- Magnet body of a spring-applied motor brake. Datum: pole face, z to the rear.
- Housing: pocket 54.1, floor at z 12. A 24 mm bearing ring begins there and must stay free to slide.
- Shaft 14.4 passes through.
- Armature in front, 0.12 away. Three spacers, 4 across, on a 49 circle at 90, 210, 330 degrees set that gap; M2.5 screws through them enter the yoke.
- Four springs, 4 across, on a 48 circle at 45 degrees and so on, 10.6 long when pressing 183 N in all.
- Coil: 41.7 x 29.3 x 8.1; leads leave rearward at radius 19.4, 60 degrees.
- From behind: M3 screws on the 48 circle at 30, 150, 270 degrees, 5.5 deep; 2 mm dowel at 300.
- Lead posts, 14.6 wide, pass at 0 and 180 degrees from radius 23.5 outward.
- 2.9 N m. 5,000 a year.

The body conducts flux and is mostly round, so it is turned from free-cutting steel, magnetically soft enough here, then drilled and milled from both faces and zinc plated.

- It is 54 across, 12 long, with a 16 mm bore that clears the shaft by 0.8.
- The coil's groove, 42 x 29 and 8.4 deep, leaves an inner pole of 459 mm² and a 6 mm wide outer one. The web behind is 3.6 thick. Pulling 183 N takes about 0.36 mWb, or 1.1 T there.
- Spring pockets of 4.2 x 10.5 go into the outer pole, leaving 0.9 mm of steel on either side.
- The spacers seat 2.5 deep in bores of 4.05, which hold them upright.
- A recess of 25 x 0.5 in the back keeps off the bearing ring.
- Two notches, 17.6 wide, let the lead posts by at 23.3 from the axis.

CAD program (FreeCAD, mm):

```python
"""Brake yoke. The pole face is at z = 0. The brake's own screws go in from there, and those that fix it to the housing from the back."""

import math
import FreeCAD as App
import Part
from FreeCAD import Vector

LEAD_IN = 0.4
TAP_DRILL = {2.5: 2.05, 3: 2.5, 4: 3.3, 5: 4.2}
DRILL_POINT = 140
REAR_BEARING_Z = 92
THREAD_RUN_ON, DRILL_RUN_ON = 0.8, 1.6  # past the tip of a small screw
YOKE_D = 54
YOKE_BORE = 16
YOKE_L = 12
YOKE_RECESS = (25, 0.5)
BRAKE_COIL_D = 42
BRAKE_COIL_BORE = 29
BRAKE_COIL_ROOM = 8.4
BRAKE_PCD = 48
FIXING_SEAT_Z = 94.5
FIXING_SCREW_L = 8
DOWEL = (2, 6)
DOWEL_ANGLE = 300
DOWEL_DEPTH = 3.5
DOWEL_DRILL = (1.85, 4.5)
BRAKE_LEAD_HOLE, BRAKE_LEAD_R, BRAKE_LEAD_ANGLE = 3, 19.4, 60
SPRINGS = 4
SPRING_POCKET = (4.2, 10.5)
AIR_GAP = 0.12
ARMATURE_T = 3.3
SPACER_PCD = 49
SPACER_SEAT = (4.05, 2.5)
BRAKE_SCREW_L = 16
END_PLATE_T = 2
DISC_WEB = 1.4
LINING_T = 0.8
YOKE_Z = REAR_BEARING_Z - YOKE_L
ARMATURE_Z = YOKE_Z - AIR_GAP - ARMATURE_T
DISC_Z = ARMATURE_Z - LINING_T - DISC_WEB
END_PLATE_Z = DISC_Z - LINING_T - END_PLATE_T
SPACER_L = YOKE_Z + SPACER_SEAT[1] - END_PLATE_Z - END_PLATE_T
GUIDE_X = 25.5
WINDOW = (4.4, 17.6)
WINDOW_R = 2.1


def polar(radius, angle):
    return radius * math.cos(math.radians(angle)), radius * math.sin(math.radians(angle))


def turned(points):
    """The solid that an outline of (diameter, z) points sweeps about z."""
    outline = [Vector(d / 2, 0, z) for d, z in points]
    face = Part.Face(Part.makePolygon(outline + outline[:1]))
    return face.revolve(Vector(0, 0, 0), Vector(0, 0, 1), 360)


def tube(outside, inside, length, start=0):
    return turned([(inside, start), (outside, start), (outside, start + length), (inside, start + length)])


def drill_point(d):
    return d / 2 / math.tan(math.radians(DRILL_POINT / 2))


def tapped(size, thread, drill, above=0):
    """A blind tapped hole from z = 0 toward +z; above is for a slanting face."""
    core = TAP_DRILL[size]
    return turned([(0, -above), (size, -above), (size, thread), (core, thread), (core, drill), (0, drill + drill_point(core))])


BRAKE_SCREWS = [polar(SPACER_PCD / 2, a) for a in (90, 210, 330)]
FIXING_SCREWS = [polar(BRAKE_PCD / 2, a) for a in (30, 150, 270)]
BRAKE_SPRINGS = [polar(BRAKE_PCD / 2, 360 / SPRINGS * (k + 0.5)) for k in range(SPRINGS)]
DOWEL_AT, BRAKE_LEAD_AT = polar(BRAKE_PCD / 2, DOWEL_ANGLE), polar(BRAKE_LEAD_R, BRAKE_LEAD_ANGLE)
BRAKE_GRIP, FIXING_GRIP = BRAKE_SCREW_L - END_PLATE_T - SPACER_L, FIXING_SCREW_L - FIXING_SEAT_Z + REAR_BEARING_Z  # how far each screw goes into the yoke
GUIDE_TURNS = (0, 180)


def guide_ways(further=0):
    """The two windows for the lead guides; drawn further outward, they are notches."""
    corner = Vector(GUIDE_X - WINDOW[0] / 2, -WINDOW[1] / 2, 0)
    window = Part.makeBox(WINDOW[0] + further, WINDOW[1], YOKE_L, corner)
    upright = [e for e in window.Edges if e.BoundBox.ZLength > YOKE_L / 2]
    window = window.makeFillet(WINDOW_R, upright)
    return [window.rotated(Vector(0, 0, 0), Vector(0, 0, 1), a) for a in GUIDE_TURNS]


c, (recess, deep), (seat, sunk) = LEAD_IN, YOKE_RECESS, SPACER_SEAT
yoke = turned([(YOKE_BORE, 0), (YOKE_D, 0), (YOKE_D, YOKE_L - c), (YOKE_D - 2 * c, YOKE_L), (recess, YOKE_L), (recess, YOKE_L - deep), (YOKE_BORE, YOKE_L - deep)])
yoke = yoke.cut(tube(BRAKE_COIL_D, BRAKE_COIL_BORE, BRAKE_COIL_ROOM))
yoke = yoke.cut(guide_ways(WINDOW[0]))

holes = []
for x, y in BRAKE_SPRINGS:
    holes.append(Part.makeCylinder(SPRING_POCKET[0] / 2, SPRING_POCKET[1], Vector(x, y, 0)))
for x, y in BRAKE_SCREWS:
    holes.append(Part.makeCylinder(seat / 2, sunk, Vector(x, y, 0)))
    holes.append(tapped(2.5, BRAKE_GRIP + THREAD_RUN_ON, BRAKE_GRIP + DRILL_RUN_ON).translated(Vector(x, y, sunk)))
for x, y in FIXING_SCREWS:
    hole = tapped(3, FIXING_GRIP + THREAD_RUN_ON, FIXING_GRIP + DRILL_RUN_ON)
    holes.append(hole.rotated(Vector(0, 0, 0), Vector(1, 0, 0), 180).translated(Vector(x, y, YOKE_L)))
for d, depth in ((DOWEL[0], DOWEL_DEPTH), DOWEL_DRILL):
    holes.append(Part.makeCylinder(d / 2, depth, Vector(*DOWEL_AT, YOKE_L - depth)))
holes.append(Part.makeCylinder(BRAKE_LEAD_HOLE / 2, YOKE_L, Vector(*BRAKE_LEAD_AT, 0)))
for hole in holes:
    yoke = yoke.cut(hole)

result = yoke.removeSplitter()
Part.show(result)
```
